- Purpose: keeps a toothed belt from running off the side of a small pulley. One sits at each end of the teeth.
- Datum: the end face of the pulley's teeth.
- Seat on the pulley: 32.05 mm in diameter, 2 mm long from the datum. The teeth measure 37.1 mm over their tips.
- The belt is 15 mm wide between end faces 16.5 mm apart. Its back runs at a diameter of 40.5 mm.
- The belt enters at a slight angle and must not catch or fray.
- 1,800 rpm, reversing, dry.
- It must stay on without screws.
- 200 a year.

To hold the belt, the rim has to stand above its back at 40.5 mm, so I take 44 mm, which leaves 1.8 mm at the radius.

The face toward the belt is flat out to 38 mm, just past the tooth tips. From there it falls back by 1 mm to the rim. A belt that enters slightly askew meets this slope and is led in rather than cut by an edge.

The ring is 2 mm thick, the full length of the seat. Its 32 mm bore is 0.05 mm under the seat, and that press fit holds it. A 0.3 mm chamfer in the bore starts it on the seat.

C45 bar turned and parted off suits 200 a year: the bore, slope and rim come from one chucking, with no press tool to make.

CAD program (FreeCAD, mm):

```python
"""Pulley flange."""

import FreeCAD as App
import Part
from FreeCAD import Vector

FLANGE_BORE = 32
FLANGE_T = 2


def turned(*points):
    """A profile of (radius, z), revolved about z."""
    corners = [Vector(r, 0, z) for r, z in points]
    profile = Part.Face(Part.makePolygon(corners + corners[:1]))
    return profile.revolve(Vector(0, 0, 0), Vector(0, 0, 1), 360)


# the bore has a 0.3 chamfer at the bottom
flange = turned(
    (FLANGE_BORE / 2 + 0.3, 0),
    (19, 0),
    (22, 1),
    (22, FLANGE_T),
    (FLANGE_BORE / 2, FLANGE_T),
    (FLANGE_BORE / 2, 0.3),
)

result = flange
Part.show(result)
```
